A spray head of about 0.7 kg hangs still below a drone's turning rotor, on a pipe that passes down through the motor's hollow shaft. From the underside of the fixed plate that holds the pipe, which is 4.76 mm thick with a reamed hole of 18.97, the shaft's 21 mm bore runs from 4.5 to 86.5 mm down; there a bearing, 19.05 mm in bore and 4 wide, steadies the pipe, and from 107 mm the spray head's two shells close round it, each with a peg of just under 6 mm at 132 that reaches 1.4 mm into the pipe's wall. Inside go a 10 mm hose and a lead of about 5 mm. Crop chemicals wet it daily, and 60,000 are needed a year.

The space is a ring: hose and lead need 15 mm, and the shaft turns at 21. A tube of 19 mm with a bore of 16.05 clears the shaft by 1 mm all round and still has a wall of nearly 1.5. The load barely counts: 0.7 kg at 2.2 g, even 58 mm off the axis, bends it with only a few MPa.

Stainless 304 stands the chemicals and can be welded to its plate. The tube is sawn to 156.8 mm and ground outside. That one diameter gives a light press in the plate, which keeps the stem square for welding, and 0.05 mm in the bearing for adhesive.

The upper end stands 2 mm proud of the plate, for the weld. The lower end reaches 150 mm down, past a 6 mm cross hole. The head's pegs sit in it, so it can neither drop nor turn. The hose and the lead bend over the bore's edges at both ends, and sharp ones would chafe them, so both edges are rounded by 0.5 mm. An abrasive brush, run through the bore after drilling, takes the cross hole's burrs off inside.

The part in CadQuery (millimetres):

```python
"""Lance stem. Stands still inside the lower motor's shaft, guided by a bearing in its head, and carries the hose and the lead
z points up, and the underside of the plate is at z = -36"""

import cadquery as cq

SPIGOT_Z = 36
STEM_D = 19
STEM_BORE = 16.05
STEM_EDGE_R = 0.5  # at both ends of the bore, where the hose and the lead bend over its edges
STEM_TO = -186
PLATE_T = 4.76
LANCE_PEG = 6
LANCE_PEG_Z = -168

STEM_TOP = -SPIGOT_Z + PLATE_T + 2

stem = (
    cq.Workplane("XY", origin=(0, 0, STEM_TO))
    .circle(STEM_D / 2)
    .circle(STEM_BORE / 2)
    .extrude(STEM_TOP - STEM_TO)
    .edges("%CIRCLE")
    .edges(cq.selectors.RadiusNthSelector(0))
    .fillet(STEM_EDGE_R)
)

peg_hole = (
    cq.Workplane("XZ", origin=(0, 0, LANCE_PEG_Z))
    .circle(LANCE_PEG / 2)
    .extrude(STEM_D, both=True)
)

result = stem.cut(peg_hole)  # deburred inside with a brush
```
